- Carries the tool disc of a carousel magazine on its bearing hub, and turns with both. Datum: hub's top face and axis.
- Hub: bore 79.97, face 120 across; six M6 threads on a 108 circle from 0°, 6 mm dowel at 210°, grease way at radius 50, 270°. A flush M6 grease nipple, its thread 7 long, screws into this part above the grease way.
- The axle ends level with the hub's face. A bought 70 x 10 press-in cap must shut the bearings off above it.
- A fixed collar, radius 62 to 64, stands 3.5 above the hub's face.
- Disc: underside at 226, 6 thick, bore 50; six M8 screws on a 116 circle from 0°, reaching 12 below it; 8 mm dowel at 30°.
- A lifting plug, M30 x 1.5, 18 long, enters from the top.
- Loads: 131 N m tilt, 1.6 kN down, 60 N m torque; 1.1 kN up at the plug.
- Turning room: radius 70 up to height 20, 50 up to 200, 85 above.
- Coolant splash. 200 a year.

The column needs two wide flanges on a slim shaft, inside which nothing runs. Turned from solid it would be mostly chips, so I cast it in ductile iron round a core and turn the outside.

The shaft is 80 outside and 64 inside. At 131 N m the bending stress is highest at the cap's seat, where the bore is 70: 131,000 / 20,800 = 6.3 N/mm². So the size serves stiffness. Radii of 3 mm join it to the flanges.

The core is held at both ends: through the open foot, and through the hole in the head that later takes the M30 x 1.5 thread. That thread runs through head and spigot, 20 mm, and holds all 18 of the plug.

The foot's spigot is 79.92, which leaves 0.05 of play in the hub, so that it doesn't fight the dowel. A groove 6 wide and 5 deep under the foot clears the fixed collar by 2 at each side and 1.5 above, and makes a labyrinth. The cap's 70 mm seat ends 12 above the face, so the cap sits 2 clear of the axle.

CAD program (FreeCAD, mm):

```python
"""Column."""

import math

import FreeCAD as App
import Part
from FreeCAD import Vector

CLEAR = {2.5: 2.9, 3: 3.4, 4: 4.5, 5: 5.5, 6: 6.6, 8: 9, 10: 11}
SLIP = 0.02
LEAD_IN = 0.5  # chamfer of a fitting bore
BEARING_OD = 80
HUB_BORE = BEARING_OD - 0.03
HUB_TOP = 123
HUB_TOP_D = 120
FOOT_DOWEL = 210
HEAD_DOWEL = 30
GREASE_R = 50
GREASE_ANGLE = 270
BEARING_CAP_D, BEARING_CAP_W, BEARING_CAP_Z = 70, 10, 2
COLUMN_D, COLUMN_BORE, FOOT_D, FOOT_T, FOOT_SCREW_R = 80, 64, 138, 8, 54
HEAD_D, HEAD_T, HEAD_SPIGOT, HEAD_SCREW_R = 140, 14, 50, 58
FOOT_SPIGOT_L, COLUMN_FILLET, COLUMN_EDGE = 4, 3, 1
FOOT_SPIGOT = HUB_BORE - 0.05  # its play takes up the scatter of the dowel's place
LABYRINTH_W, LABYRINTH_H = 6, 5  # a groove under the foot, in which the cover's collar stands
BOSS_THREAD = 30
DISC_T = 6
DISC_Z = 349
COLUMN_H = DISC_Z - HUB_TOP
DOWN = Vector(0, 0, -1)
Z = Vector(0, 0, 1)


def circle(r, z, angles=range(0, 360, 60)):
    return [Vector(r * math.cos(math.radians(a)), r * math.sin(math.radians(a)), z) for a in angles]


def half_section(*points):
    corners = [Vector(x, 0, z) for x, z in points]
    return Part.Face(Part.makePolygon(corners + corners[:1]))


def bore(d, depth, point, way=DOWN):
    return Part.makeCylinder(d / 2, depth, point, way)


def fitting_bore(d, depth, point, way=DOWN):
    lead_in = Part.makeCone(d / 2 + LEAD_IN, d / 2 - LEAD_IN, 2 * LEAD_IN, point, way)
    return bore(d, depth, point, way).fuse(lead_in)


def recess(inner, outer, low, high):
    """A square groove about z."""
    return half_section((inner, low), (outer, low), (outer, high), (inner, high)).revolve(Vector(), Z, 360)


def rims(shape, *diameters):
    """The circular edges of these diameters."""
    return [e for e in shape.Edges
            if isinstance(e.Curve, Part.Circle) and any(abs(2 * e.Curve.Radius - d) < 0.001 for d in diameters)]


h, r, top, neck = COLUMN_H, COLUMN_D / 2, COLUMN_H + DISC_T, COLUMN_H - HEAD_T
spigot, foot = (HEAD_SPIGOT - SLIP) / 2, FOOT_SPIGOT / 2
column = half_section(
    (COLUMN_BORE / 2, -FOOT_SPIGOT_L), (foot - 1, -FOOT_SPIGOT_L), (foot, 1 - FOOT_SPIGOT_L), (foot, 0), (FOOT_D / 2, 0), (FOOT_D / 2, FOOT_T),
    (r, FOOT_T), (r, neck), (HEAD_D / 2, neck), (HEAD_D / 2, h), (spigot, h), (spigot, top - 1), (spigot - 1, top),
    (BOSS_THREAD / 2, top), (BOSS_THREAD / 2, neck), (COLUMN_BORE / 2, neck)).revolve(Vector(), Z, 360)
column = column.makeFillet(
    COLUMN_FILLET, [*rims(column, COLUMN_D), max(rims(column, COLUMN_BORE), key=lambda e: e.CenterOfMass.z)])
column = column.makeChamfer(COLUMN_EDGE, rims(column, FOOT_D, HEAD_D))
column = column.cut(recess(HUB_TOP_D / 2, HUB_TOP_D / 2 + LABYRINTH_W, 0, LABYRINTH_H))
# for the cap that shuts the cast bore off from the bearings
column = column.cut(fitting_bore(
    BEARING_CAP_D, FOOT_SPIGOT_L + BEARING_CAP_Z + BEARING_CAP_W, Vector(0, 0, -FOOT_SPIGOT_L), Z))

holes = [bore(6, FOOT_T, p) for p in circle(GREASE_R, FOOT_T, [GREASE_ANGLE])]
holes += [bore(CLEAR[6], FOOT_T, p) for p in circle(FOOT_SCREW_R, FOOT_T)]
holes += [bore(6, FOOT_T, p) for p in circle(FOOT_SCREW_R, FOOT_T, [FOOT_DOWEL])]
holes += [bore(8, HEAD_T, p) for p in circle(HEAD_SCREW_R, h, [*range(0, 360, 60), HEAD_DOWEL])]
column = column.cut(holes)

result = column.removeSplitter()
Part.show(result)
```
